This is the left wall of a tracked robot's sealed hull, 20 a year. Measure x left from the centre plane, y rearward, z up from the ground. It closes a belly sheet with inside faces at y = -559 and 777 and z = 163, whose lower corners slope from z = 232 to the floor over 90 mm, and meets a cover at z = 634, sealed with 5 mm foam, flat from y = -360 to 577, then falling to about 557 at the nose and, past a knee at y = 731, z = 604, to 583 at the tail. The track's inner edge is at x = 348, its top at z = 426. The drive's doubler seats at x = 285, y = 595, z = 299: 85 mm pilot, four M10 on 125 mm. M10 arm pivots at z = 190, y = -435, -175, 85 and 345 and a tie bar at y = -420, z = 245 bolt on; peak track pull is 3.2 kN. A tray reaching x = 345, underside z = 478, stands on 20 mm high mounts, whose M6 studs screw into clinch nuts pressed into 8.7 mm holes in this wall at x = 322, y = -70 and 460.

The wall must be narrow beside the track and wide above it, so one sheet is bent twice into a step. I use 3 mm S235, which welds readily to the belly and to the brackets that carry the running gear.

The lower wall's outer face is at x = 285, where the drive's doubler seats. The ledge's underside is at z = 455, 29 mm above the track, and its upper face at 458 puts the tray mounts at their height. The upper wall stands at x = 362, leaving 14 mm beside the tray.

The laser cuts the ends and lower corners to fit inside the belly, and the top edge about 3.5 mm below the cover to squeeze the foam. The drive opening is 86 mm for the 85 mm pilot and its bolt holes are 12 mm for M10, because a welded wall will not hold a close fit. Pivots and tie bar get 11 mm holes.

The part in CadQuery (millimetres):

```python
"""Left hull side."""

import math
import cadquery as cq

CLEAR = {3: 3.4, 4: 4.5, 5: 5.5, 6: 6.6, 8: 9, 10: 11, 12: 13.5}
CLINCH_HOLE = {4: 5.4, 5: 6.4, 6: 8.7}
HULL_T, HULL_R = 3, 4  # sheet, inner bend radius
HULL_X, SPONSON_X, SPONSON_Z = 285, 362, 455
NOSE_Y, NOSE_TOP = -562, 552
TAIL_Y, TAIL_TOP = 780, 578
FLOOR_Z, CHIN_Z, CHIN_RUN = 160, 232, 90
RIM_Y, RIM_KNEE = (-360, 577), (731, 600)  # the sides' top edge follows the cover
RIM_GAP = 3.5
DECK_Z = 634
BELT_T = 12
TREAD_H = 16
WHEEL_D = 160
WHEEL_Z = WHEEL_D / 2 + BELT_T + TREAD_H
WHEEL_Y = [-305 + 260 * k for k in range(4)]
SPROCKET = (595, 299)
ARM_RUN = 130
ARM_DROP = 82
PIVOTS = [(y - ARM_RUN, WHEEL_Z + ARM_DROP) for y in WHEEL_Y]
TIE_BAR = (-420, 245)
DRIVE_PILOT = 85
DRIVE_PCD = 125
ISOLATORS = [(322, y) for y in (-70, 460)]


def polar(d, count, start=45):
    return [(d / 2 * math.cos(math.radians(a)), d / 2 * math.sin(math.radians(a))) for a in (start + 360 * k / count for k in range(count))]


DRIVE_BOLTS = [(SPROCKET[0] + y, SPROCKET[1] + z) for y, z in polar(DRIVE_PCD, 4)]

slant = HULL_T * math.tan(math.atan2(CHIN_Z - FLOOR_Z, CHIN_RUN) / 2), HULL_T * math.tan(math.atan2(CHIN_RUN, CHIN_Z - FLOOR_Z) / 2)
front, rear, floor = NOSE_Y + HULL_T, TAIL_Y - HULL_T, FLOOR_Z + HULL_T
outer_r = HULL_R + HULL_T

# The bent sheet: hull wall, sponson floor, sponson wall
sheet = (
    cq.Workplane("XZ")
    .moveTo(HULL_X, FLOOR_Z)
    .lineTo(HULL_X, SPONSON_Z - HULL_R)
    .tangentArcPoint((HULL_X + HULL_R, SPONSON_Z), relative=False)
    .lineTo(SPONSON_X - outer_r, SPONSON_Z)
    .tangentArcPoint((SPONSON_X, SPONSON_Z + outer_r), relative=False)
    .lineTo(SPONSON_X, DECK_Z)
    .lineTo(SPONSON_X - HULL_T, DECK_Z)
    .lineTo(SPONSON_X - HULL_T, SPONSON_Z + outer_r)
    .tangentArcPoint((SPONSON_X - outer_r, SPONSON_Z + HULL_T), relative=False)
    .lineTo(HULL_X + HULL_R, SPONSON_Z + HULL_T)
    .tangentArcPoint((HULL_X - HULL_T, SPONSON_Z - HULL_R), relative=False)
    .lineTo(HULL_X - HULL_T, FLOOR_Z)
    .close()
    .extrude(TAIL_Y, both=True)
)

# The side view, rounded where the belly sheet bends
profile = (
    cq.Workplane("YZ")
    .polyline([
        (front, NOSE_TOP + 2),
        (front, CHIN_Z + slant[1]),
        (NOSE_Y + CHIN_RUN + slant[0], floor),
        (TAIL_Y - CHIN_RUN - slant[0], floor),
        (rear, CHIN_Z + slant[1]),
        (rear, TAIL_TOP + 1.5),
        RIM_KNEE,
        (RIM_Y[1], DECK_Z - RIM_GAP),
        (RIM_Y[0], DECK_Z - RIM_GAP),
    ])
    .close()
    .extrude(2 * SPONSON_X)
    .edges("|X")
    .filter(lambda e: e.Center().z < CHIN_Z + HULL_T)
    .fillet(HULL_R)
)

wall_holes = (
    cq.Workplane("YZ", origin=(HULL_X, 0, 0))
    .pushPoints([SPROCKET]).circle((DRIVE_PILOT + 1) / 2)
    .pushPoints(DRIVE_BOLTS).circle(12 / 2)
    .pushPoints(PIVOTS + [TIE_BAR]).circle(CLEAR[10] / 2)
    .extrude(-HULL_T)
)
isolator_holes = (
    cq.Workplane("XY", origin=(0, 0, SPONSON_Z))
    .pushPoints(ISOLATORS)
    .circle(CLINCH_HOLE[6] / 2)
    .extrude(HULL_T)
)

result = sheet.intersect(profile).cut(wall_holes).cut(isolator_holes)
```
